At least 1,000 L/min of pool water, with leaves and gravel, must be lifted through a round throat of 203 mm bore by this part. It turns at 1,200 rpm, anticlockwise from above.

Interfaces, with heights from the drive pin's axis:
- Shaft: 8.5 mm, ending at +28.5 mm, with M8 thread from +15 mm.
- Drive pin: 2.5 x 26 mm, loose across the shaft. It may break at 15 N m, and this part must survive that.
- Hand nut: 40 mm over its wings, 14 mm high, bearing at +16.5 mm. Hair must not wind round it.
- The motor's seal ends at -5 mm.
- The throat flexes, so keep 5 mm from it.

Torque is 1.3 N m and thrust 156 N. The water is chlorinated. 3,000 a year.

Flow sets the blades. At 188 mm diameter, 65 mm hub and 65 mm pitch, 1,200 rpm sweeps 1,900 L/min, nearly twice the need, and 7.5 mm stays free to the throat.

Three blades each wrap 90 degrees of the hub, so none covers the next. The part leaves a two-part injection mould without slides, with the parting climbing the middle of each blade. The blades sweep back from root to tip, so leaves tend to slide off.

PA6-GF30 stays tough when wet. A third of the thrust, 52 N, acts about 37 mm outside the hub; on a root some 51 mm long and 3.5 mm thick that gives about 19 MPa.

The nut sits in a 43 mm cup, its wings just below the rim. Underneath, the hub is cored to 3 mm walls. The pin lies in a groove in an 11 mm wide bar, with about 4 mm of plastic on each side, so the pin breaks first. Thrust presses the hub down onto it. Four 5 mm holes drain the cup.

The part in CadQuery (millimetres):

```python
"""Propeller. Three blades; turning anticlockwise from above, it drives the water up. z points up, and the drive pin's axis is at z = 235.5."""

import math
import cadquery as cq

DRAFT = 0.7
PROP_SEAT_D = 8.5
PIN_D = 2.5
PIN_L = 26
PIN_Z = 235.5
PROP_D = 188
PROP_PITCH = 65
BLADES = 3
HUB_D, HUB_Z, HUB_WALL, CUP_D, CUP_FLOOR_Z, HUB_BOSS_D, HUB_BORE = 65, (232, 267), 3, 43, 252, 16, PROP_SEAT_D + 0.2
TRAILING_Z, BLADE_EDGE = 262, 1.4
BLADE = ((0, 104, 1.6), (10, 102, 3.2), (20, 94, 4.1), (30, 83, 4.5), (40, 71, 4.5), (50, 61, 4.3), (60, 52, 3.9), (70, 45, 3.3), (80, 39, 2.5), (90, 34, 1.6))  # angle, reach, root thickness
PIN_BAR, PIN_GROOVE_W, VENT_D, VENT_R = (35, 11), PIN_D + 0.2, 5, 16.5


def tan(degrees):
    return math.tan(math.radians(degrees))


def turned(outline):
    """A round body about z through an outline of (radius, z) corners."""
    return cq.Workplane("XZ").polyline(outline).close().revolve(360, (0, 0, 0), (0, 1, 0))


def blade_height(angle):
    return TRAILING_Z - PROP_PITCH * angle / 360


def swept(section):
    """A loft round the hub through section(height, reach, root thickness), a list of (radius, z) at each station of the blade."""
    wires = []
    for angle, reach, root in BLADE:
        c, s = math.cos(math.radians(angle)), math.sin(math.radians(angle))
        points = [cq.Vector(r * c, r * s, z) for r, z in section(blade_height(angle), reach, root)]
        wires.append(cq.Wire.makePolygon(points, close=True))
    return cq.Workplane(obj=cq.Solid.makeLoft(wires))


def under_blade(reach):
    """The room from a blade's middle down past the hub."""
    inner = HUB_D / 2 - HUB_WALL + 1
    return swept(lambda z, _, root: [(inner, HUB_Z[0] - 5), (reach, HUB_Z[0] - 5), (reach, z), (inner, z)])


def add_round_hub(hub, body):
    for k in range(BLADES):
        hub = hub.union(body.rotate((0, 0, 0), (0, 0, 1), 360 * k / BLADES))
    return hub


def propeller_blade():
    inner = HUB_D / 2 - HUB_WALL + 0.5
    blade = swept(lambda z, reach, root: [(inner, z - root / 2), (reach, z - BLADE_EDGE / 2), (reach, z + BLADE_EDGE / 2), (inner, z + root / 2)])
    return blade.intersect(cq.Workplane("XY").circle(PROP_D / 2).extrude(HUB_Z[1]))


def hub_outside():
    """The hub narrows upward, and under each blade downward, as it leaves the mould."""
    (low, top), r = HUB_Z, HUB_D / 2
    lean = (top - low) * tan(DRAFT)
    hub = turned([(0, low), (r, low), (r - lean, top), (0, top)]).faces(">Z").edges().fillet(2.5)
    skirt = turned([(0, low), (r + 0.05, low), (r + lean, top), (0, top)]).intersect(under_blade(r + 5))
    return add_round_hub(hub, skirt)


def hub_cup():
    r, top = CUP_D / 2, HUB_Z[1]
    return turned([(0, CUP_FLOOR_Z), (r - 1.3, CUP_FLOOR_Z), (r - 0.3, CUP_FLOOR_Z + 1), (r, top - 1), (r + 1, top), (0, top)])


def hub_hollow():
    """The hub's underside: cored round the cup and the boss, with bore, vents and the drive pin's groove, which is cored deep outside the boss."""
    (low, top), r, cup, floor = HUB_Z, HUB_D / 2 - HUB_WALL, CUP_D / 2 + HUB_WALL, CUP_FLOOR_Z - HUB_WALL
    boss = HUB_BOSS_D / 2
    core = turned([(0, low), (r, low), (r - 0.5, top - HUB_WALL), (cup, top - HUB_WALL), (cup - 0.4, floor), (boss, floor), (boss - 0.4, low + 1), (0, low + 1)])
    base = cq.Workplane("XY", origin=(0, 0, low))
    pin_bar = base.workplane(offset=1).slot2D(*PIN_BAR).extrude(floor - low, taper=-DRAFT)
    groove = base.slot2D(PIN_L + 1.5, PIN_GROOVE_W + 0.1).extrude(PIN_Z + PIN_D / 2 - low, taper=DRAFT)
    groove_l = PIN_L / 2 - boss + 0.3
    groove_x = boss - 0.3 + groove_l / 2
    deep_groove = base.pushPoints([(groove_x, 0), (-groove_x, 0)]).rect(groove_l, PIN_GROOVE_W).extrude(floor - low, taper=DRAFT)
    bore = base.circle((HUB_BORE + 0.4) / 2).extrude(CUP_FLOOR_Z - low, taper=0.55)
    vents = cq.Workplane("XY", origin=(0, 0, floor)).polarArray(VENT_R, 45, 360, 4).circle(VENT_D / 2).extrude(HUB_WALL)
    return core.cut(pin_bar).union(groove).union(deep_groove).union(bore).union(vents)


result = add_round_hub(hub_outside(), propeller_blade()).cut(hub_cup()).cut(hub_hollow())
```
